- Needed: 1,200 a year, four in each cart.
- Four upright pins guide a lifting deck through 45 mm. Datum: the pin's foot, z up.
- The foot is held in a steel block, bore 25, from z 0 to 32.
- Two pins locate the deck in bronze bushes, bore 20, which reach from z 69 to 85 with the deck down. They should have 0.3 to 0.5 mm of play.
- The other two pass freely through 25 mm bores in deck blocks. All deck blocks have their tops at z 103 with the deck down.
- A washer 30 across and 4 thick, with an M8 button-head screw, goes on top to keep the deck from being pulled off. A cover lies at z 164.
- Sideways load: up to 2.4 kN at the bush with the deck up, possibly all on one pin.
- Dusty hall, little lubrication.

With the deck up, the bush's middle is at z 122, which is 90 mm above the holding block. A push of 2.4 kN then bends the pin with 216 N m. On a 19.6 mm diameter that is 292 MPa, too much for plain mild steel, so the pin is 42CrMo4.

The sliding part is 19.6, for 0.4 mm of play in the bush. The foot is 25.04 in a 25 bore, a press fit over the block's whole 32 mm, and needs no screw. The step between the two diameters also lets the deck's 25 mm blocks pass the slimmer part freely.

The pin is 150 long. The raised blocks reach z 148, so the washer stays 2 mm clear of them, and the screw's head still fits under the cover. The top has an M8 thread 15 deep and a 2.5 mm chamfer that leads the deck on. The pin is turned, then both diameters are ground, one for the press fit and the other for sliding.

The model, in build123d:

```python
"""Guide pin."""

import math
from build123d import *

SIDES = (-1, 1)
THROW = 22.5
BELLY = 19
FLOOR_T = 6
FLOOR_Z = BELLY + FLOOR_T
END_TIE_Z = 96
GUIDE_D = 20
GUIDE_SEAT = 25
GUIDE_PLAY = 0.4
GUIDE_LEAD_IN = 2.5
PRESS = 0.04
BLOCK_H = 32
GUIDE_TOP = END_TIE_Z + BLOCK_H + 2 * THROW + 2


def outline(points, plane=Plane.XY):
    """A sketch through (x, y) or (x, y, corner radius)."""
    corners = [p[:2] for p in points]
    if sum(a[0] * b[1] - b[0] * a[1] for a, b in zip(corners, corners[1:] + corners[:1])) < 0:
        corners.reverse()
    with BuildSketch(plane) as sketch:
        Polygon(*corners, align=None)
        for radius in {p[2] for p in points if len(p) > 2}:
            fillet([v for v in sketch.vertices() if any(p[2:] == (radius,) and math.dist(p[:2], (v.X, v.Y)) < 1e-4 for p in points)], radius)
    return sketch.sketch


def level(z):
    return Plane.XY.offset(z)


def chamfered(profile):
    """(radius, z) corners from a turned profile of (diameter, z) or (diameter, z, chamfer)."""
    corners, out = [Vector(p[0] / 2, p[1]) for p in profile], []
    for k, (p, v) in enumerate(zip(profile, corners)):
        cut = [v + (corners[(k + s) % len(corners)] - v).normalized() * p[2] for s in SIDES] if len(p) > 2 else [v]
        out += [(c.X, c.Y) for c in cut]
    return out


def half(profile):
    return outline(chamfered(profile), Plane.XZ)


def holes(spots, d, plane=Plane.XY, depth=None):
    with Locations(*[plane.location * Pos(x, y) for x, y in spots]):
        Hole(d / 2, depth)


def tapped(d, depth, plane, spots=((0, 0),)):
    """Blind tapped holes, drilled three pitches deeper."""
    pitch = COARSE[d]
    holes(spots, d, plane, depth)
    holes(spots, round(d - pitch + 0.01, 1), plane, depth + 3 * pitch)


COARSE = {3: 0.5, 4: 0.7, 5: 0.8, 6: 1, 8: 1.25, 10: 1.5}  # ISO 261
GUIDE_L = GUIDE_TOP - FLOOR_Z
GUIDE_THREAD = 15
GUIDE_PIN = [(0, 0), (GUIDE_SEAT + PRESS, 0, 1), (GUIDE_SEAT + PRESS, BLOCK_H, 0.5), (GUIDE_D - GUIDE_PLAY, BLOCK_H), (GUIDE_D - GUIDE_PLAY, GUIDE_L, GUIDE_LEAD_IN), (0, GUIDE_L)]

with BuildPart() as part:
    revolve(half(GUIDE_PIN), Axis.Z)
    tapped(8, GUIDE_THREAD, level(GUIDE_L))

result = part.part
```
